- Carries the motor of a mini centrifuge on four soft rubber mounts, which keep its shake off the bench.
- Datum: the motor's front face, z = 0, shaft pointing up along z.
- Motor: 27.7 mm can, 38 mm long, below the datum. On its face are a 10 mm boss, 2.5 mm high, and two M2.5 threads at x = ±8.5 mm.
- Mounts: upright, at x = ±27.5, y = ±11, centred on z = -21.4 mm. Each has a groove 1.2 mm wide and 10.7 mm in diameter between 13.3 mm collars. The washer above is 15 mm wide, the seat below 13 mm; they must keep the motor captive if the rubber fails.
- A soft cover surrounds the motor's top: 24 mm inside radius from z = -10 to -2.4, narrowing to 18 mm at z = 8.4. The swaying unit must not touch it.
- Loads: 1.8 N of imbalance at 117 Hz; about 30 N upward if a user tugs at a clipped rotor.
- Damp air, 5 to 40 °C. Yearly need: 20,000.

The mounts sit 21.4 mm below the motor's face and wider apart than the cover's opening, so the plate is a hat: crown on the motor, legs beside it, feet on the rubber. At 20,000 a year a progressive die makes it in one piece from 1.2 mm DC01, which fills the mounts' grooves. Zinc plating protects it from damp.

The crown is 18 mm wide, which puts its corners at 18.7 mm radius, well inside the cover. At the feet's 38 mm width they would reach 25 mm and hit it. The legs stand 30.4 mm apart and clear the can by 1.35 mm a side.

A 30 N tug puts 15 N on each side. The crown bends over the edge of the motor's face, about 13 mm out: 15 × 14.5 / (18 × 1.2² / 6) = 50 MPa, against a yield of at least 140.

The 10.7 mm mount holes are smaller than washer and seat, so the motor stays captive. They start 4.5 mm beyond the bends and so stay round.

CAD program (OpenSCAD, mm):

```openscad
// Motor plate. A hat section; the motor's face bears on z = 0.

$fn = 96;
eps = 0.01;

SIDES = [1, -1];
FIT = 0.2;
MOTOR_BOSS = 10;
MOTOR_PITCH = 17;
PLATE_T = 1.2;
BEND_R = 1.2;
PLATE_W = 18;
PLATE_SPAN = 30.4;
PLATE_DROP = 22;
PLATE_CORNER = 3;
MOTOR_HOLE = 2.8;
MOUNT_X = 27.5;
MOUNT_Y = 11;
MOUNT_HOLE = 10.7;
MOUNT_EDGE = 8;
MOUNTS = [for (x = SIDES, y = SIDES) [x * MOUNT_X, y * MOUNT_Y]];

inner = PLATE_SPAN / 2;
outer = PLATE_SPAN / 2 + PLATE_T;
end = MOUNT_X + MOUNT_EDGE;
big = BEND_R + PLATE_T;
heel = MOUNT_X - MOUNT_EDGE;
side = MOUNT_Y + MOUNT_EDGE;

// The corners of a right half, followed by their mirror images.
function both_sides(corners) = concat(
    corners,
    [for (i = [len(corners) - 1 : -1 : 0]) [-corners[i][0], corners[i][1], corners[i][2]]]
);

function xy(corner) = [corner[0], corner[1]];
function unit(v) = v / norm(v);

// The points of a square corner, rounded by its radius, between its neighbours.
function rounded(before, corner, after) =
    let (
        p = xy(corner),
        r = corner[2],
        a = unit(xy(before) - p),
        b = unit(xy(after) - p),
        steps = $fn / 4
    )
    r == 0 ? [p] :
    [for (i = [0 : steps])
        let (t = 90 * i / steps)
        p + r * (a * (1 - sin(t)) + b * (1 - cos(t)))];

// A polygon through square corners (u, v, radius); radius 0 is sharp.
module profile(corners) {
    n = len(corners);
    polygon([for (i = [0 : n - 1])
        each rounded(corners[(i + n - 1) % n], corners[i], corners[(i + 1) % n])]);
}

module hat() {
    rotate([90, 0, 0])
        linear_extrude(PLATE_W, center = true)
            profile(both_sides([
                [outer, PLATE_T, big],
                [outer, PLATE_T - PLATE_DROP, BEND_R],
                [end, PLATE_T - PLATE_DROP, 0],
                [end, -PLATE_DROP, 0],
                [inner, -PLATE_DROP, big],
                [inner, 0, BEND_R]
            ]));
}

module foot() {
    linear_extrude(PLATE_T)
        profile(both_sides([
            [PLATE_W / 2, outer + BEND_R, 0],
            [PLATE_W / 2, heel, 1],
            [side, heel, PLATE_CORNER],
            [side, end, PLATE_CORNER]
        ]));
}

module hole(d) {
    translate([0, 0, -PLATE_DROP - eps])
        cylinder(d = d, h = PLATE_DROP + PLATE_T + 2 * eps);
}

difference() {
    union() {
        hat();
        for (s = SIDES)
            translate([0, 0, -PLATE_DROP])
                rotate(s * 90)
                    foot();
    }
    hole(MOTOR_BOSS + FIT);
    for (s = SIDES)
        translate([s * MOTOR_PITCH / 2, 0])
            hole(MOTOR_HOLE);
    for (p = MOUNTS)
        translate(p)
            hole(MOUNT_HOLE);
}
```
